We need the lid of a rowing machine's water tank, 3,000 a year. Take heights from its joint with the lower half and radii from the vertical shaft axis. The lower flange reaches a 255 mm radius, with twelve M3 screws at 249 mm and a 3 mm seal ring at 243.5. The blades sweep a 225 mm radius up to 35 mm, and a 28 mm hub rises to 67 mm. A 20 mm shaft comes out through a 20 × 35 × 7 mm lip seal. Above it a steel brace lies on the lid at 94 mm, and its bush housing, 34 mm across, reaches down to 87 mm. Four screws at 42 mm radius, 90° apart, hold lid and brace together; the swirling water turns the tank with up to 23 Nm. A 32 mm plug closes the filling hole, 115 mm to the left. The water stands for months at 10 to 35 °C.

The lid must hold a seal true to the shaft and pass the water's torque to the brace. It is moulded in clear polycarbonate with a 3.5 mm wall and a 4 mm flange, which lies flat on the seal ring.

A well in the middle takes the bush housing and the seal. The seal's seat is 35 mm across and 7 mm deep and starts at 74 mm, so the lip stays high over the water. The well's underside, at 71 mm, clears the hub by 4 mm. Above the seat it widens to about 46 mm, which leaves room all round the housing.

Four bosses, 11 mm across, hang under the top at 42 mm radius. Their 4.8 mm holes are 17 mm deep and blind, for 5.5 mm tapping screws, so no water can get out past the threads. If the screws take all the torque, each carries 23 / (4 × 0.042) = 137 N.

The part in OpenSCAD (millimetres):

```openscad
// Upper shell.

$fn = 96;
TURNED_FN = 240;  // facets of the large turned faces
eps = 0.01;

CLEAR_3 = 3.4;  // bolt holes
TANK_SEAM = 150;
TANK_TOP = 244;
TANK_DECK = 237;
TANK_R = 244;
FLANGE_R = 255;
FLANGE_T = 4;
TANK_WALL = 3.5;
SCREW_R = 249;
TANK_SCREWS = 12;
FILL_Y = 115;
FILL_D = 32;
BOSS_R = 42;
SEAL_Z = 224;

BOSSES = [[BOSS_R, 0], [0, BOSS_R], [-BOSS_R, 0], [0, -BOSS_R]];

top = TANK_TOP - TANK_SEAM;
deck = TANK_DECK - TANK_SEAM;
seat = SEAL_Z - TANK_SEAM;

// Arc of radius r in the outer corner p, on the way from a to b, counter-clockwise.
function fillet(a, p, b, r, steps = 24) =
    let (
        u = (a - p) / norm(a - p),
        v = (b - p) / norm(b - p),
        half = acos(u * v) / 2,
        centre = p + (u + v) / norm(u + v) * r / sin(half),
        first = p + u * r / tan(half) - centre,
        start = atan2(first.y, first.x),
        sweep = 180 - 2 * half
    )
    [for (i = [0 : steps])
        let (angle = start + sweep * i / steps)
        centre + r * [cos(angle), sin(angle)]];

// Drafted bosses, or cores for holes, from z0 down to z1.
module posts(places, d, z0, z1, taper = 0.6) {
    end = d / 2 - (z0 - z1) * tan(taper);
    for (p = places)
        translate([p.x, p.y, z1])
            cylinder(h = z0 - z1, r1 = end, r2 = d / 2);
}

// Half section of the outside of the upper shell, or with its wall as inset,
// of the room under it. It starts at foot below the seam.
module upper_body(inset, foot = 0) {
    shoulder = 68 - inset;
    rim = [TANK_R - inset, -foot];
    outer = [TANK_R - 1.5 - inset, shoulder];
    inner = [179 - inset / 2, shoulder];
    deck_outer = [166 - inset / 2, deck - inset];
    deck_inner = [56 - inset / 2, deck - inset];

    polygon(concat(
        [[0, -foot], rim],
        fillet(rim, outer, inner, 46 - inset),
        [inner],
        fillet(inner, deck_outer, deck_inner, 12 - inset),
        [deck_inner, [51 - inset / 2, top - inset], [0, top - inset]]
    ));
}

module flange(t) {
    linear_extrude(t)
        difference() {
            circle(FLANGE_R, $fn = TURNED_FN);
            circle(TANK_R - 1, $fn = TURNED_FN);
            for (i = [0 : TANK_SCREWS - 1])
                rotate(i * 360 / TANK_SCREWS)
                    translate([SCREW_R, 0])
                        circle(d = CLEAR_3);
        }
}

module turned_shell() {
    rotate_extrude($fn = TURNED_FN)
        difference() {
            union() {
                difference() {
                    upper_body(0);
                    upper_body(TANK_WALL, eps);
                }
                // well for the lower bush, with the seat of a 20 x 35 x 7 shaft seal
                polygon([
                    [0, top], [0, seat - 3], [20.4, seat - 3],
                    [20.6, seat + 4], [26, seat + 4], [26.4, top],
                ]);
            }
            polygon([
                [0, top + eps], [0, seat - 3 - eps], [12, seat - 3 - eps], [12, seat],
                [17.5, seat], [17.5, seat + 7], [22.7, seat + 7], [23, top + eps],
            ]);
        }
}

difference() {
    union() {
        turned_shell();
        flange(FLANGE_T);
        posts(BOSSES, 11, top - 1, top - 19.5);
    }
    posts(BOSSES, 4.8, top + eps, top - 17);
    posts([[0, FILL_Y]], FILL_D, deck + 1, deck - 5);
}
```
